Between a helicopter's rotor hub and each blade grip there is a 2 mm space, and a small ring has to fill it. It slides on a 10 mm spindle.

On the hub's side it presses a rubber ring, 9.7 x 17 mm, into a seat of 17 mm bore until the rubber is level with the hub's face; the rubber stands 0.5 mm proud when free. It must not touch the hub, because the spindle tilts in the rubber.

On the grip's side it bears on the inner ring of a ball bearing, 10 x 19 x 5 mm. That inner ring is 12.9 mm across. The outer ring and the grip end level with it, and they rock to and fro with every turn of the rotor, at 1,200 rpm.

The blades' pull doesn't pass through here, only the squeeze on the rubber. There are two per rotor, so 240 a year.

The two neighbours want different diameters, so the ring is stepped.

Toward the rubber it has a flange of 16 mm, 1.5 mm thick. That covers nearly the whole face of the rubber and still leaves 0.5 mm all round to the edge of the hub's 17 mm seat, so the spindle can tilt without metal touching metal.

Toward the bearing it narrows to 12.5 mm for the last 0.5 mm. This neck meets only the 12.9 mm inner ring. The flange stays 0.5 mm away from the outer ring, which would otherwise rub on it twenty times a second. The grip begins outside the 19 mm bearing, beyond the flange's reach.

The 10.1 mm bore slides on the spindle by hand. Total length is 2 mm, which sets the rubber's squeeze at 0.5 mm.

C360 brass turns quickly and leaves clean edges, and on such a thin ring a burr would upset the fit. The load is far too small to call for steel.

The part in CadQuery (millimetres):

```python
"""Damper spacer."""

import cadquery as cq

HUB_HALF = 24
SPINDLE_D = 10
DAMPER = (17, 8)
GRIP_X = 26

SPACER_PROFILE = [(SPINDLE_D / 2 + 0.05, 0), (DAMPER[0] / 2 - 0.5, 0), (DAMPER[0] / 2 - 0.5, 1.5), (6.25, 1.5), (6.25, GRIP_X - HUB_HALF), (SPINDLE_D / 2 + 0.05, GRIP_X - HUB_HALF)]

result = cq.Workplane("XZ").polyline(SPACER_PROFILE).close().revolve(360, (0, 0), (0, 1))
```
